A slide table's return stroke ends against a shock absorber beside the table. This part holds the absorber on the fixed body. y is from the body's centre line, z from its base.

- The body's rear face is flat, reaches to y 25 and z 18.5, and has four M4 threads at y 0 and 20, z 5 and 14.
- The absorber's axis is at y 33, z 25, parallel to the stroke. Its M8 x 1 thread starts about 7 mm ahead of the rear face and runs 29 mm behind it.
- The absorber must screw in and out to set the end position. Its own nut, 12 mm across flats and 2 mm thick, locks it from behind.
- The table passes up to y 25 and comes within 1 mm of the rear face.
- Nothing may stand below z 0 or above z 32.
- The absorber pushes rearward with about 140 N at each stroke.
- Make 5,000 a year.

The absorber sits outside and above the bolt pattern, so the part is a flat plate with an ear. Milling from 6061-T6 flat bar gives the outline, holes and thread, and facing then sets the thickness. It is anodised.

At 7 mm thick, seven turns of the M8 x 1 thread hold the absorber, and the M4 heads sink 4 mm deep with 3 mm left under them.

The ear is 14 mm wide, just more than the nut's 13.9 mm corners, and starts at y 26. Its top is at z 31.5, below the limit.

The plate is weakest through the two outer screws, where the counterbores leave a section modulus of about 30 mm³. The push acts 13 mm beyond them, so the bending stress is about 140 × 13 / 30 = 61 MPa, which 6061-T6 takes. A 3.5 mm radius eases the ear's inner corner. The lower edge is at z 0.8, so the plate cannot touch the machine's surface.

CAD program (CadQuery, mm):

```python
"""Absorber bracket. It lies on the face that meets the body, z = 0.

X is the brief's y, Y is the brief's z, and Z points to the rear.
"""

import cadquery as cq

CLEARANCE = {2: 2.2, 3: 3.4, 4: 4.5}
COUNTERBORE = {3: (6, 3.2), 4: (7.4, 4.2)}  # diameter and depth for ISO 4762 heads
MOUTH = 0.2  # chamfer at a tapped hole
BREAK = 0.3  # edge break and lead-in
BODY_H = 18.5
REAR_HOLES = [(y, z) for y in (0, 20) for z in (5, 14)]
HEIGHT = 32
TOP_RELIEF_DEEP = 0.5
PLATE_TOP = HEIGHT - TOP_RELIEF_DEEP
ABSORBER_Y, ABSORBER_Z = 33, 25
ABSORBER_D = 8
BRACKET_T, BRACKET_NEAR, BRACKET_LOW = 7, -4.5, 0.8
EAR_W, EAR_TOP, EAR_CHAMFER, EAR_ROOT_R = 14, PLATE_TOP, 2, 3.5
BRACKET_GRIP = 3  # under the screws' heads

near, far = ABSORBER_Y - EAR_W / 2, ABSORBER_Y + EAR_W / 2

bracket = (
    cq.Workplane("XY")
    .polyline([
        (BRACKET_NEAR, BRACKET_LOW), (near, BRACKET_LOW), (far, BRACKET_LOW + EAR_W),
        (far, EAR_TOP - EAR_CHAMFER), (far - EAR_CHAMFER, EAR_TOP), (near + EAR_CHAMFER, EAR_TOP),
        (near, EAR_TOP - EAR_CHAMFER), (near, BODY_H), (BRACKET_NEAR, BODY_H),
    ])
    .close()
    .extrude(BRACKET_T)
    .edges(cq.selectors.NearestToPointSelector((near, BODY_H, BRACKET_T / 2)))
    .fillet(EAR_ROOT_R)
    .faces(">Z").edges()
    .chamfer(BREAK)
)

bracket = (
    bracket.faces(">Z").workplane(origin=(0, 0, 0))
    .pushPoints(REAR_HOLES)
    .cboreHole(CLEARANCE[4], COUNTERBORE[4][0], BRACKET_T - BRACKET_GRIP)
)

bracket = (
    bracket.faces(">Z").workplane(origin=(0, 0, 0))
    .pushPoints([(ABSORBER_Y, ABSORBER_Z)])
    .hole(ABSORBER_D)
    .edges(cq.selectors.NearestToPointSelector((ABSORBER_Y, ABSORBER_Z, BRACKET_T)))
    .chamfer(MOUTH)
)

result = bracket
```
